Cooling air enters our cytometer through a perforated steel hatch in its side. Design the element that keeps dust out.

The hatch's inner face is flat. Its 936 holes, 4 mm in diameter, fill a field 127 mm wide and 310 mm high. A 2 mm thick frame lies behind the hatch, centred on the same field, with an opening of 134 x 329 mm and 4 mm corner radii. The element must pass that opening, because it comes away with the hatch. The nearest part inside is 28 mm behind the hatch.

Two fans draw at most 270 m³/h in free air, and they are weak against back pressure. The air is that of a laboratory at 15 to 30 °C. We build 300 instruments a year, with one element in each.

Weak fans call for a large, thin and open filter, so the pad covers the whole field: 132 x 327 mm of filter foam, 6 mm thick. The pad lies flat on the hatch, so air enters it only at the holes, 0.0118 m² in all: at the fans' free flow, at 0.075 / 0.0118 = 6.4 m/s. Inside the foam it spreads toward an average of 0.075 / 0.043 = 1.7 m/s. Dust settles first opposite the holes, on about a quarter of the pad.

It overlaps the holes by about 2.5 mm at the sides and 8.5 mm at the ends, so no air passes round it. One millimetre of clearance to the frame on every side lets it leave with the hatch, to which it is glued. The corners repeat the frame's 4 mm radius.

The outline is plain, so a steel-rule die cuts it in one stroke.

CAD program (build123d, mm):

```python
"""Air filter."""

from build123d import *

SHEET = 2
HATCH_Y = (84, 250)
HATCH_Z = (34, 395)
HATCH_RIM = 16
AIR_FILTER_T = 6


def outline(points, radius=0):
    """A polygon; a third number in a point rounds that corner, and radius all others."""
    with BuildSketch() as shape:
        Polygon(*[p[:2] for p in points], align=None)
        for p in points:
            if r := (p[2] if len(p) > 2 else radius):
                fillet(shape.vertices().sort_by_distance((p[0], p[1], 0))[0], r)
    face = shape.face()
    return face if face.normal_at().Z > 0 else -face


def patch(u, v, radius=0):
    """A rectangle between two spans."""
    return outline([(u[0], v[0]), (u[1], v[0]), (u[1], v[1]), (u[0], v[1])], radius)


def plate(shape, normal, span, mode=Mode.ADD):
    """An outline drawn in the two other axes, extruded over a span of the axis "x", "y" or "z"."""
    plane = {"x": Plane.YZ.offset(span[0]), "y": Plane.XZ.offset(-span[1]), "z": Plane.XY.offset(span[0])}[normal]
    extrude(plane * shape, span[1] - span[0], dir=plane.z_dir, mode=mode)


def grown(span, by):
    return span[0] - by, span[1] + by


with BuildPart() as pad:
    plate(patch(grown(HATCH_Y, -HATCH_RIM - 1), grown(HATCH_Z, -HATCH_RIM - 1), 4), "x", (SHEET, SHEET + AIR_FILTER_T))

result = pad.part
```
